- Keeps molten spatter from an arc below off the thin folds of a bellows in a vacuum switch.
- Datum: the top of a flange, 35 mm across, on the moving stem. The part rests on it and travels with it, 7 mm up and 2 mm down.
- A 29.9 mm seat rises 3.8 mm from the flange and must centre the part.
- The bellows is 41 mm outside and 30 inside. Its lower end stands 0.8 mm above the datum and needs 3 mm of that seat.
- Cover at least the lowest 14 mm of the bellows.
- A ceramic tube of 50 mm bore surrounds everything; do not touch it.
- High vacuum, 820 °C once, strong electric field: no sharp corner towards the arc.
- 20,000 a year.

Spatter comes from below and from the side, so the shield is an open cup: its floor covers the bellows' end and its wall rises round the first folds. It holds no vacuum and carries no current, which allows thin sheet. 304L stands the heat of spatter and of the furnace, and a cup this shallow draws in one stage.

The sheet is 0.8 mm, which fills the space between flange and bellows exactly. The cup is 46 mm outside. That leaves 1.7 mm to the folds inside and 2 mm to the ceramic outside. At 17 mm high it covers the lowest 16.2 mm of the bellows.

The 30 mm hole fits the seat with 0.1 mm on the diameter, so the stem centres the cup and filler can close the gap. The lower corner, which faces the arc and the field, has a 2.5 mm radius. Tumbling removes the burrs.

CAD program (OpenSCAD, mm):

```openscad
// Bellows shield.

$fn = 180;

SHIELD_T = 0.8;
BELLOWS_SHIELD_D = 46;
BELLOWS_SHIELD_H = 17;
BELLOWS_SHIELD_R = 2.5;
BELLOWS_BORE = 30;
diameter = BELLOWS_SHIELD_D;
height = BELLOWS_SHIELD_H;
thickness = SHIELD_T;
corner = BELLOWS_SHIELD_R;
hole = BELLOWS_BORE;
eps = 0.01;

// Cylinder standing on z = 0 with its bottom edge rounded
module rounded_cylinder(r, h, corner) {
    rotate_extrude()
        hull() {
            square([r - corner, h]);
            translate([0, corner]) square([r, h - corner]);
            translate([r - corner, corner]) circle(corner);
        }
}

module cup() {
    difference() {
        rounded_cylinder(diameter / 2, height, corner);
        translate([0, 0, thickness])
            rounded_cylinder(diameter / 2 - thickness, height - thickness + eps, corner - thickness);
        translate([0, 0, -eps])
            cylinder(r = hole / 2, h = thickness + 2 * eps);
    }
}

cup();
```
